- Joins a pool cleaner's float to its collar, so that the float can both rise and sway.
- Datum: the float's hinge axis. Angles round it: 0 degrees is down the tube, 90 away from it, 270 toward the collar.
- Float: hollow axle 28 mm across; slot 7 mm wide, open all round to a radius of 20 mm (18.8 mm at the 62 degree end) and to 27.5 mm from 62 to 350 degrees when hanging. Its eyelet is 44.6 mm across outside. It must stop after rising 103 degrees, and after sinking 2 degrees.
- Collar: flat face 31 mm across, 24.5 mm from the hinge axis, with a 14.4 mm bore ending at a flat inner face 30.5 mm from it. Round the bore, recesses 3 mm deep and 27.8 mm across stop a 4.4 mm wide blade at 45 degrees each way. Behind the inner face there is 5 mm of room.
- Worst load: 30 N sideways, 160 mm from the hinge.
- Wet, sandy, chlorinated; no grease.
- 30,000 a year.

Two bearings run wet and ungreased, and a knock twists the part with 30 x 160 = 4,800 N mm. Acetal slides well and yields before it cracks.

A flat ring, 6.5 mm thick, runs in the 7 mm slot with a 28.4 mm bore on the axle. Its stem is 27 mm wide at the collar. At the recessed 4.8 mm web, the twist gives about 4,800 / (0.3 x 27 x 4.8²) = 26 MPa in shear, against roughly 37 at yield.

The ring swells to a radius of 22 mm on the collar's side. One end of this swelling, the horn at 165 degrees, stops the float after 103 degrees of lift. The other, the heel, stops it 2 degrees below rest. Both lead side knocks into the stem.

A 30 mm flange rests on the collar. Under it a 4.4 mm blade stops the sway with both ends, so the pin is not bent. The 14 mm pin is cored to keep its wall even, and grooved for a size 10 E-clip.

The part in FreeCAD (millimetres):

```python
"""Pivot link."""

import math

import FreeCAD as App
import Part
from FreeCAD import Vector

DRAFT_ANGLE = 0.6
PLAY = 0.2
LATCH_PLAY = 0.3
SADDLE_TOP = 42
PIVOT_R, PIVOT_FLOOR, PIVOT_CORE_R, PIVOT_HEAD = 7, 36, 2.9, 2.8
E_CLIP_D = 10
E_CLIP_T = 1.2
BLADE_R = 13.7
BLADE_T = 4.4
BLADE_L = 2.8
LINK_T, LINK_RING_R, LINK_HORN_R, LINK_STEM, LINK_WEB, LINK_RIM, LINK_FLANGE_R, LINK_FLANGE_T = 6.5, 18.5, 22, 13.5, 4.8, 2.5, 15, 1.8
HORN_ROOT_R, HEEL_ROOT_R, FLOAT_SINK = 0.3, 1.2, 2  # FLOAT_SINK: degrees that the float sinks below its rest before the heel stops it
EYE_OUT = 66.5
AXLE_R = 14
EYE_SLOT_ANGLES = (62, 350)
FLOAT_HANG, FLOAT_LIFT = -0.35, 103

ORIGIN = Vector(0, 0, 0)
Y_AXIS = Vector(0, 1, 0)
Z_AXIS = Vector(0, 0, 1)


def profile(points):
    """A face with a closed outline of straight lines."""
    return Part.Face(Part.makePolygon(points + points[:1]))


def polar(radius, angle):
    return Vector(radius * math.cos(math.radians(angle)), radius * math.sin(math.radians(angle)), 0)


def line(start, end):
    return Part.LineSegment(start, end).toShape()


def arc(centre, start, end):
    """The shorter arc between two points around a centre."""
    middle = (start + end) * 0.5 - centre
    middle = centre + middle * ((start - centre).Length / middle.Length)
    return Part.Arc(start, middle, end).toShape()


def sector(radii, start, end):
    a, b = polar(radii[0], start), polar(radii[0], end)
    c, d = polar(radii[1], end), polar(radii[1], start)
    return Part.Face(Part.Wire([arc(ORIGIN, a, b), line(b, c), arc(ORIGIN, c, d), line(d, a)]))


def stop(angle, root, side, inset):
    """Points of a horn's end face: on the ring, at the root's centre, on the end face and at the tip."""
    along = polar(1, angle)
    across = Vector(-along.y, along.x, 0) * side  # into the horn
    centre = along * math.sqrt((LINK_RING_R + root) ** 2 - root ** 2) - across * root
    on_ring = centre * ((LINK_RING_R - inset) / (LINK_RING_R + root))
    on_end = centre + across * (root + inset)
    tip = along * math.sqrt((LINK_HORN_R - inset) ** 2 - inset ** 2) + across * inset
    return on_ring, centre, on_end, tip


def outline(z, horn, heel, stem):
    """The outline of ring, horn, heel and stem at height z, drafted away from the middle plane."""
    inset = abs(z) * math.tan(math.radians(DRAFT_ANGLE))
    horn_ring, horn_centre, horn_end, horn_tip = stop(horn, HORN_ROOT_R, 1, inset)
    heel_ring, heel_centre, heel_end, heel_tip = stop(heel, HEEL_ROOT_R, -1, inset)
    # The stem's right side, from its foot to where it meets the horn's rim
    foot, top = stem[2], stem[3]
    along = (top - foot) * (1 / (top - foot).Length)
    out = Vector(along.y, -along.x, 0)
    distance = foot.dot(out) - inset
    right_rim = out * distance - along * math.sqrt((LINK_HORN_R - inset) ** 2 - distance ** 2)
    foot_y = foot.y + inset
    right_foot = Vector((distance - out.y * foot_y) / out.x, foot_y, 0)
    left_rim = Vector(-right_rim.x, right_rim.y, 0)
    left_foot = Vector(-right_foot.x, right_foot.y, 0)
    wire = Part.Wire([
        arc(ORIGIN, heel_ring, horn_ring),
        arc(horn_centre, horn_ring, horn_end),
        line(horn_end, horn_tip),
        arc(ORIGIN, horn_tip, left_rim),
        line(left_rim, left_foot),
        line(left_foot, right_foot),
        line(right_foot, right_rim),
        arc(ORIGIN, right_rim, heel_tip),
        line(heel_tip, heel_end),
        arc(heel_centre, heel_end, heel_ring),
    ])
    wire.translate(Vector(0, 0, z))
    return wire


def make_pivot_link():
    """The float's hinge axis is z; x points down the tube and y away from it, so the collar lies toward -y."""
    seat, clip = SADDLE_TOP - EYE_OUT, PIVOT_FLOOR - LATCH_PLAY - E_CLIP_T - EYE_OUT
    end = clip - PIVOT_HEAD
    draft = math.tan(math.radians(DRAFT_ANGLE))

    half = LINK_FLANGE_R + 1
    inset = half * draft
    x = -1.5 * LINK_FLANGE_R
    slab = profile([
        Vector(x, seat, 0),
        Vector(x, seat + inset, half),
        Vector(x, seat + LINK_FLANGE_T - inset, half),
        Vector(x, seat + LINK_FLANGE_T, 0),
        Vector(x, seat + LINK_FLANGE_T - inset, -half),
        Vector(x, seat + inset, -half),
    ]).extrude(Vector(3 * LINK_FLANGE_R, 0, 0))
    flange = Part.makeCylinder(LINK_FLANGE_R, LINK_FLANGE_T + 2, Vector(0, seat - 1, 0), Y_AXIS).common(slab)

    # It stops the sway with both its ends, straight under the stem
    blade = Part.makeCylinder(BLADE_R, BLADE_L + 0.5, Vector(0, seat - BLADE_L, 0), Y_AXIS)
    blade = blade.common(Part.makeBox(4 * BLADE_R, 4 * EYE_OUT, BLADE_T, Vector(-2 * BLADE_R, -2 * EYE_OUT, -BLADE_T / 2)))

    # Ring and stem. The horn stops the float's rise, the heel its sinking; both lead its side loads into the stem
    horn, heel = EYE_SLOT_ANGLES[0] + FLOAT_HANG + FLOAT_LIFT, EYE_SLOT_ANGLES[1] + FLOAT_HANG - FLOAT_SINK
    stem = [
        Vector(-LINK_RING_R, -AXLE_R + 3, 0),
        Vector(-LINK_STEM, seat + 1, 0),
        Vector(LINK_STEM, seat + 1, 0),
        Vector(LINK_RING_R, -AXLE_R + 3, 0),
    ]
    link = Part.makeLoft([outline(z, horn, heel, stem) for z in (-LINK_T / 2, 0, LINK_T / 2)], True, True)
    eye_r = AXLE_R + PLAY
    for side in (1, -1):
        link = link.cut(Part.makeCone(eye_r, eye_r + LINK_T / 2 * draft, LINK_T / 2, ORIGIN, Z_AXIS * side))

    # A shallow recess in each face evens the wall and leaves the rims whole
    depth = Vector(0, 0, LINK_T / 2)
    recess = sector((AXLE_R, LINK_HORN_R - LINK_RIM), horn + 8, heel - 8).extrude(depth)
    recess = recess.fuse(profile([Vector(p.x - math.copysign(LINK_RIM, p.x), p.y, 0) for p in stem]).extrude(depth))
    recess = recess.cut(Part.makeCylinder(eye_r + LINK_RIM, LINK_T, Vector(0, 0, -LINK_T / 4))).removeSplitter()
    for z in (LINK_WEB / 2, -LINK_WEB / 2 - LINK_T / 2):
        link = link.cut(recess.translated(Vector(0, 0, z)))

    # Cored pin, grooved for the E-clip
    groove = clip + E_CLIP_T + 0.15
    pin = profile([
        Vector(0, seat + 0.5, 0),
        Vector(PIVOT_R, seat + 0.5, 0),
        Vector(PIVOT_R, groove, 0),
        Vector(E_CLIP_D / 2, groove, 0),
        Vector(E_CLIP_D / 2, clip, 0),
        Vector(PIVOT_R, clip, 0),
        Vector(PIVOT_R, end + 0.6, 0),
        Vector(PIVOT_R - 0.6, end, 0),
        Vector(0, end, 0),
    ]).revolve(ORIGIN, Y_AXIS, 360)
    core = Part.makeCone(PIVOT_CORE_R, PIVOT_CORE_R - 0.15, seat + 0.5 - end, Vector(0, end, 0), Y_AXIS)

    # The flange lies close under the eyelet and takes its side loads
    link = link.fuse(flange).fuse(blade).fuse(pin).removeSplitter()
    return link.cut(core).removeSplitter()


result = make_pivot_link()
Part.show(result)
```
